- Two of these, one on each face, squeeze a transformer's laminated core and carry it on the floor of a bench unit. That makes 400 a year.
- Datum: floor, and the middle of the core's face.
- Core face: 150 mm wide, from 4 to 129 mm above the floor.
- The coil bulges through this face, 99 mm wide, from 29 to 103.5 mm high, and 24.5 mm out.
- M6 clamping bolts at ±62.5 mm, 16.5 and 116.5 mm high. They wear insulating collars of 7.6 mm outside diameter, because frames and bolts must not close an electrical turn round the core.
- M5 floor threads at ±50 mm, 20.5 mm out from the core's face, tightened from above.
- The transformer weighs about 10 kg, and the unit gets carried about.
- Dry indoor air.

A single L of sheet does both jobs: the upright presses on the core, the foot goes to the floor. Laser cutting and one fold make it without a tool. I use 2 mm DC01 steel, zinc-plated against rust.

The upright covers the whole 150 x 125 mm face. A 102 x 77 mm window lets the coil through with at least 1 mm of clearance and leaves a strap 24 mm wide all round, so the pressure reaches the legs and yokes.

The bolt holes are 8 mm, not the usual 6.6, to take the insulating collars with 0.2 mm of play all round.

The bend has a 2 mm inside radius and ends 4 mm above the floor, where the core's face begins, so the core bears on flat sheet. The foot reaches 28 mm out, which leaves 7.5 mm from the centres of its two 5.5 mm holes to the edge.

The model, in build123d:

```python
"""Transformer frame. The origin is on the floor, midway through the 68 mm thick core: the core's face lies at y = -34,
and the foot runs out from it towards -y. z points up."""

from collections import namedtuple
from build123d import *

CLEAR = {3: 3.4, 4: 4.5, 5: 5.5, 6: 6.6}


def corners(wide, high, at=(0, 0)):
    return [(at[0] + i * wide / 2, at[1] + j * high / 2) for i in (-1, 1) for j in (-1, 1)]


Core = namedtuple("Core", "tongue stack gap bolt bolt_l screw foot layers")
MAINS = Core(50, 68, 0, 6, 90, 5, 28, dict(tube=1.5, primary=8, barrier=1, secondary=8, wrap=0.5, control=1.5))
FRAME_T = 2
FRAME_R = 2
CORE_Z = FRAME_T + FRAME_R
COLLAR_WALL = 0.8


def spots(place, points, z=0, turn=Rot()):
    return [place * Pos(x, y, z) * turn for x, y in points]


def core_bolts(core):
    """x and height of the four bolts through a core."""
    return corners(2.5 * core.tongue, 2 * core.tongue + core.gap, (0, CORE_Z + 1.25 * core.tongue + core.gap / 2))


def core_feet(core):
    return corners(2 * core.tongue, core.stack + 2 * core.foot - 3 * core.screw)


def frame_face(core):
    """The upright of a clamp frame, from the end of its bend."""
    a = core.tongue
    with BuildSketch() as face:
        with Locations((0, CORE_Z)):
            Rectangle(3 * a, 2.5 * a + core.gap, align=(Align.CENTER, Align.MIN))
        fillet(face.vertices().group_by(Axis.Y)[-1], 3)
        with Locations((0, CORE_Z + 1.25 * a)):
            RectangleRounded(2 * a + 2, 1.5 * a + 2, 2, mode=Mode.SUBTRACT)
        with Locations(core_bolts(core)):
            Circle(core.bolt / 2 + COLLAR_WALL + 0.2, mode=Mode.SUBTRACT)
    return face.sketch


core = MAINS

with BuildPart() as frame:
    with BuildSketch(Plane.YZ):
        with Locations((-core.stack / 2 - CORE_Z, CORE_Z)):
            Circle(CORE_Z)
            Circle(FRAME_R, mode=Mode.SUBTRACT)
            Rectangle(CORE_Z, CORE_Z, align=(Align.MIN, Align.MAX), mode=Mode.INTERSECT)
        with Locations((-core.stack / 2 - CORE_Z, 0)):
            Rectangle(core.foot - CORE_Z, FRAME_T, align=(Align.MAX, Align.MIN))
    extrude(amount=1.5 * core.tongue, both=True)
    with BuildSketch(Plane.XZ.offset(core.stack / 2)):
        add(frame_face(core))
    extrude(amount=FRAME_T)
    with Locations(spots(Pos(), core_feet(core), FRAME_T)):
        Hole(CLEAR[core.screw] / 2, FRAME_T)

result = frame.part
```
